A toy robot's neck, split on a plane through its turning axis, turns in the body and lets the head nod; its front half is needed 100,000 times a year. With the body's top face as zero, the body has a 2.2 mm wall with a 20.4 mm hole, a guide ring above it with a 24.3 mm bore up to 4.1 mm, and below a gear hub that grips a 10 mm shaft from 11.3 to 7.9 mm down and slips at 0.09 N m; the nod axis is 30.5 mm up, where the head's bar, 17.2 mm wide and from 5.9 mm below the axis to 2.7 above, leaves forward between 10 mm journals that end 12.5 mm either side and carry 10 × 1.5 mm O-rings at 10.35. The head, under 0.1 kg, nods from 7° down to 26.5° up by hand and has to stay there, and a five-lead cable runs from head to body.

A split neck can close round both the journals and the cable, so neither has to be threaded into its bore; the front half only slips over the bar's free end and the cable, which both leave by its window. I mould it in ABS and draw it forward from the split.

From below, it has half of a 10 mm shaft for the gear hub, then a 23.6 mm flange under the body's wall, which is too wide for the 20.4 mm hole and keeps the head from being pulled out. A 24 mm journal runs in the guide ring, and a 36 mm flange covers the ring.

At the top, a barrel of 17 mm radius houses the nod. Ribs hold the journals in 10.2 mm bores, with 12.4 mm seats that squeeze the O-rings by 20 %; their friction has to hold the head and is to be tested. The bar leaves by a window 17.6 mm wide, whose edges stop the nod at both ends.

The cable runs down a 6.6 mm bore. Two screws enter from the front.

CAD program (FreeCAD, mm):

```python
"""Neck front, in the robot's axes: z is up, with the body's top face at 305.5, and -y is forward."""

import math

import FreeCAD as App
import Part
from FreeCAD import Vector

WALL = 1.8
DRAFT, BORE_DRAFT = 0.7, 0.55
SQUEEZE = 0.2  # of every O-ring's cord
CLEAR_D, COUNTERBORE_D = 2.5, 5.0
BOSS_D, TUBE_D = 4.6, 7.4
SPIGOT = 1.0  # a boss enters the tube of the other half and locates it
SCREW_SEAT = SPIGOT + 1.6  # from the joint face to the underside of a screw's head
BODY_TOP = 305.5
WIDE_RING = (10.0, 1.5)
NOD_Z = 336.0
NECK_R, BARREL_R, BARREL_HALF, JOURNAL_R, SPIGOT_R = 15.8, 17.0, 18.0, 12.0, 5.0
COLLAR_TOP, NECK_SCREWS = 310.0, [(0, 323.5), (0, 347)]
NOD_PIN_D, NOD_PIN_X = WIDE_RING[0], 10.0
HEAD_DRIVE_Z = 284.0
SIDES = (1, -1)


def spot(axis, a, b, h):
    return Vector(*{"x": (h, a, b), "y": (a, h, b), "z": (a, b, h)}[axis])


def sketch(corners, radii):
    """A closed wire through corners, each rounded by its radius."""
    ends, edges = [], []
    for k, (p, r) in enumerate(zip(corners, radii)):
        if not r:
            ends.append((p, p))
            continue
        u = (corners[k - 1] - p).normalize()
        v = (corners[(k + 1) % len(corners)] - p).normalize()
        half = u.getAngle(v) / 2
        run = r / math.tan(half)
        crest = p + (u + v).normalize() * (run * (1 - math.sin(half)) / math.cos(half))
        ends.append((p + u * run, crest, p + v * run))
    for here, following in zip(ends, ends[1:] + ends[:1]):
        if len(here) == 3:
            edges.append(Part.Arc(*here).toShape())
        edges.append(Part.LineSegment(here[-1], following[0]).toShape())
    return Part.Wire(edges)


def pad(x0, x1, z0, z1, h0, h1, draft, r=0):
    """A rectangle extruded along y from h0 to h1; it narrows by the draft on its way."""
    x0, x1 = sorted((x0, x1))
    wires = []
    for h, by in ((h0, 0), (h1, abs(h1 - h0) * math.tan(math.radians(draft)))):
        corners = [Vector(x0 + by, h, z0 + by), Vector(x1 - by, h, z0 + by),
                   Vector(x1 - by, h, z1 - by), Vector(x0 + by, h, z1 - by)]
        wires.append(sketch(corners, [r - by if r else 0] * 4))
    return Part.makeLoft(wires, True, True)


def turn(axis, at, profile):
    """A profile of (radius, h) revolved about the axis through at."""
    radial = spot(axis, math.cos(math.radians(37)), math.sin(math.radians(37)), 0)
    wire = sketch([spot(axis, *at, p[1]) + radial * p[0] for p in profile], [p[2] if len(p) > 2 else 0 for p in profile])
    solid = Part.Face(wire).revolve(spot(axis, *at, 0), spot(axis, 0, 0, 1), 360)
    return Part.makeSolid(solid.Shells[0])  # with its faces turned outward


def post(axis, at, d, h0, h1, draft=0.0):
    """A round post or hole, d across at h0; it widens by the draft toward h1."""
    return turn(axis, at, [(0, h0), (d / 2, h0), (d / 2 + abs(h1 - h0) * math.tan(math.radians(draft)), h1), (0, h1)])


def gland(ring):
    """The bore that squeezes an O-ring, given as (inside diameter, cord), on its shaft."""
    return ring[0] + 2 * ring[1] * (1 - SQUEEZE)


half, foot = Part.makeBox(1000, 500, 1000, Vector(-500, -500, -500)), HEAD_DRIVE_Z + 3

# skin
neck = turn("z", (0, 0), [(0, foot), (SPIGOT_R - 0.4, foot), (SPIGOT_R, foot + 0.5), (SPIGOT_R, 299), (7, 301.2), (JOURNAL_R - 0.2, 301.4),
                          (JOURNAL_R - 0.2, BODY_TOP - 2.65), (JOURNAL_R - 2, BODY_TOP - 2.55), (JOURNAL_R - 2, BODY_TOP + 0.25),
                          (JOURNAL_R, BODY_TOP + 0.35), (JOURNAL_R, COLLAR_TOP - 0.25), (18, COLLAR_TOP + 0.05), (18, COLLAR_TOP + 2.4, 0.6),
                          (NECK_R, COLLAR_TOP + 2.6), (NECK_R, NOD_Z), (0, NOD_Z)])
barrel = turn("x", (0, NOD_Z), [(0, -BARREL_HALF - 0.6), (2, -BARREL_HALF - 0.6), (BARREL_R, -BARREL_HALF, 3), (BARREL_R, BARREL_HALF, 3),
                                (2, BARREL_HALF + 0.6), (0, BARREL_HALF + 0.6)])
skin = neck.common(half).fuse(barrel.common(half))
skin = skin.fuse(pad(-17.6, 17.6, COLLAR_TOP + 1, COLLAR_TOP + 6.5, 0, -3, 2, 0.8))
skin = skin.fuse(pad(-3.5, 3.5, COLLAR_TOP + 1, COLLAR_TOP + 6.5, -12, -17.4, 2, 0.8))

# room
room = turn("z", (0, 0), [(0, foot - 1), (3.3, foot - 1), (3.3, 299.8), (JOURNAL_R - 3.8, 304), (JOURNAL_R - 3.8, BODY_TOP + 1.5),
                          (JOURNAL_R - 1.8, COLLAR_TOP + 1.4), (NECK_R - WALL, COLLAR_TOP + 2), (NECK_R - WALL, NOD_Z), (0, NOD_Z)])
room = room.fuse(turn("x", (0, NOD_Z), [(0, WALL - BARREL_HALF - 0.6), (2, WALL - BARREL_HALF - 0.6), (BARREL_R - WALL, WALL - BARREL_HALF, 1.3),
                                        (BARREL_R - WALL, BARREL_HALF - WALL, 1.3), (2, BARREL_HALF - WALL + 0.6), (0, BARREL_HALF - WALL + 0.6)]))

# fittings: the tubes that take the screws, and the ribs that hold the nod pin and its O-rings
solids, bores = [], []
for at in NECK_SCREWS:
    solids.append(post("y", at, TUBE_D, 0, -20, DRAFT))
    bores.append(post("y", at, BOSS_D + 0.2, 0, -SPIGOT))
for hand in SIDES:
    solids.append(pad(hand * (NOD_PIN_X - 0.55), hand * (NOD_PIN_X + 2.5), NOD_Z - 8, NOD_Z + 8, 0, -20, -BORE_DRAFT))
    bores.append(post("x", (0, NOD_Z), gland(WIDE_RING), hand * (NOD_PIN_X - 1), hand * (NOD_PIN_X + 1.3)))
bores.append(post("x", (0, NOD_Z), NOD_PIN_D + 0.2, -14, 14))
fittings = solids[0].multiFuse(solids[1:]).cut(bores)

# openings
openings = []
for at in NECK_SCREWS:
    openings.append(post("y", at, CLEAR_D, -SPIGOT, -(SCREW_SEAT + 1)))
    openings.append(post("y", at, COUNTERBORE_D, -SCREW_SEAT, -20, DRAFT))
openings.append(pad(-8.8, 8.8, NOD_Z - 7.65, NOD_Z + 9.8, -9, -20, -DRAFT, 0.5))  # its edges stop the nod

hollow = room.cut(fittings)
part = skin.cut(hollow)
for cutter in openings:
    part = part.cut(cutter)

result = part.removeSplitter()
Part.show(result)
```
